This is the rigid body inside a conveyor idler roller, and it turns around a fixed 10 mm axle. Measured along the axis from its mid-length, it holds a ball bearing at each end with the outer face at 55 mm. The bearings are 26 mm outside (0/-0.009) and 8 mm wide, with 0.3 mm corner radii. Their outer rings turn with the body and must not creep. On a bearing's inward face, only the ring between 22.6 and 25.4 mm diameter may be touched.

A soft cover is bonded around the outside, on a plain 32 mm diameter over the full 110 mm. Each bearing carries up to 270 N radially, and either may take 100 N of side push towards its end of the roller. The air is dry, at 5 to 50 °C. The body may weigh 400 g at most, and 3,000 are needed a year.

A solid bar would pass 500 g, and aluminium would grow away from the steel bearing rings when warm. I use S235 cold-drawn tube, 32 × 4.5 mm, which gives the outside diameter as supplied and weighs about 321 g finished. It is sawn, then faced and bored from each end on a lathe.

Each seat is 25.985 mm in diameter, for 0.015 mm of nominal interference against creep, and 8 mm deep, so the bearing ends flush. The tube's 23 mm bore leaves a shoulder 1.5 mm high that takes the side push and stays outside the 22.6 mm limit. The seat's corner radius is 0.2 mm, smaller than the bearing's, so the ring seats fully. A 30° lead-in, 0.5 mm long, guides it in. About 3 mm of wall remains around the ring.

The ends, seats and bore are blackened, which hardly changes the fit. The outside is then blasted back to bare steel and primed for the bond.

CAD program (CadQuery, mm):

```python
"""Core. Steel tube with a bearing seat in each end; its plain outside is blasted and primed for the cover."""

from math import radians, tan
import cadquery as cq

LENGTH = 110
BEARING_D = 26
BEARING_W = 8
CORE_D = 32
CORE_WALL = 4.5
CORE_BORE = CORE_D - 2 * CORE_WALL
SEAT_FIT = 0.015  # interference: less lets the ring creep, more takes up the bearing's C3 play
SEAT_D = BEARING_D - SEAT_FIT  # housing seat for a 6000 bearing, within ISO 286 26 N7
SEAT_CORNER = 0.2
LEAD_IN = 0.5
LEAD_IN_ANGLE = 30
MOUTH_D = SEAT_D + 2 * LEAD_IN * tan(radians(LEAD_IN_ANGLE))

end, shoulder = LENGTH / 2, LENGTH / 2 - BEARING_W
seat = (
    cq.Workplane("XZ")
    .moveTo(0, shoulder)
    .lineTo(SEAT_D / 2 - SEAT_CORNER, shoulder)
    .tangentArcPoint((SEAT_CORNER, SEAT_CORNER), relative=True)
    .lineTo(SEAT_D / 2, end - LEAD_IN)
    .lineTo(MOUTH_D / 2, end)
    .lineTo(0, end)
    .close()
    .revolve(360, (0, 0, 0), (0, 1, 0))
)

core = (
    cq.Workplane("XY")
    .cylinder(LENGTH, CORE_D / 2)
    .faces(">Z")
    .workplane()
    .hole(CORE_BORE)
    .cut(seat)
    .cut(seat.mirror("XY"))  # the far seat
)

result = core
```
